An elbow motor's two plugs stick out through a window in a robot's housing. The window has to be closed round them, with the cables already plugged in. Lengths run along the window's centre line from one end of the opening.

- Opening: 160 mm long and 64 mm wide, with 16 mm corners, in a flat machined face that extends 14 mm all round.
- Plugs on the centre line: 28 mm diameter at 33 mm, and 15 mm diameter at 122 mm.
- Each plug has a rubber grommet, made for holes of 40 and 25 mm in 1.5 mm sheet.
- Housing threads: M4 at 0, 80 and 160 mm, 39 mm to each side of the centre line.
- Dust and splashes must stay out; sealing paste may be used on the face.
- Each arm needs a complete closure; 600 arms are built a year.

A cover in one piece would have to be threaded over the plugs. Split along their centre line, it closes from both sides with everything connected. The two halves are the same part, one of them turned over, so 1,200 a year come from one drawing.

The grommets' grooves ask for sheet of about 1.5 mm, and 1.52 mm mild steel is stiff enough between screws 80 mm apart. Each half is a flat laser-cut blank of 188 × 46 mm that covers the whole machined face, with 16 mm outer corners.

Half-round notches of 40 and 25 mm in the straight edge make the grommets' holes once the halves meet. The grommets also bridge the joint there. Over the other 95 mm of the opening's length the edges only butt, and bare edges would let dust and splashes through. Sealing paste therefore goes along the straight edges as well as all round the machined face before the halves are screwed down. Three holes of 4.5 mm leave enough play to push the edges together before tightening. The paste that this squeezes out is smoothed over the joint, and wiped from the notches so that the grommets seat. Whenever the cover comes off, the paste has to be cut and laid afresh. The sheet is painted against rust.

The part in CadQuery (millimetres):

```python
"""Window cover. One of two halves, which close round the elbow motor's plugs.

The window's centre line is the x axis, and its opening runs from x = 50 to 210.
"""

import cadquery as cq

THIN = 1.52
CLEARANCE = {3: 3.4, 4: 4.5, 5: 5.5, 6: 6.6, 8: 9, 10: 11, 12: 13.5, 16: 18, 20: 22}


def grid(us, vs):
    return [(u, v) for u in us for v in vs]


ELBOW_MOTOR = {"length": 260, "socket": 135}
ENCODER_SOCKET = 36  # from the rear end
ELBOW_GEAR = {"out": 64}
TOP_IN = -140
ELBOW_SEAT = TOP_IN + ELBOW_GEAR["out"]
ELBOW_MOTOR_Y = ELBOW_SEAT + 24
WINDOW_Y, WINDOW_HALF, WINDOW_RIM = (50, 210), 32, 14  # over the elbow motor's plugs
WINDOW_SCREWS = grid((WINDOW_Y[0], sum(WINDOW_Y) / 2, WINDOW_Y[1]), [s * (WINDOW_HALF + WINDOW_RIM / 2) for s in (-1, 1)])
WINDOW_PLUGS = {28: (ELBOW_MOTOR_Y + ELBOW_MOTOR["socket"], 40), 15: (ELBOW_MOTOR_Y + ELBOW_MOTOR["length"] - ENCODER_SOCKET, 25)}  # by diameter: place and hole

# The straight edge, on y = 0, is butted against the other half's with sealing paste between them.
half = (
    cq.Workplane("XY")
    .box(WINDOW_Y[1] - WINDOW_Y[0] + 2 * WINDOW_RIM, WINDOW_HALF + WINDOW_RIM, THIN, centered=False)
    .translate((WINDOW_Y[0] - WINDOW_RIM, 0, 0))
    .edges("|Z and >Y")
    .fillet(16)
)

result = (
    half.faces(">Z")
    .workplane(origin=(0, 0, 0))
    .pushPoints(WINDOW_SCREWS[1::2])
    .hole(CLEARANCE[4])
)
for y, hole in WINDOW_PLUGS.values():
    result = result.faces(">Z").workplane(origin=(0, 0, 0)).pushPoints([(y, 0)]).hole(hole)
```
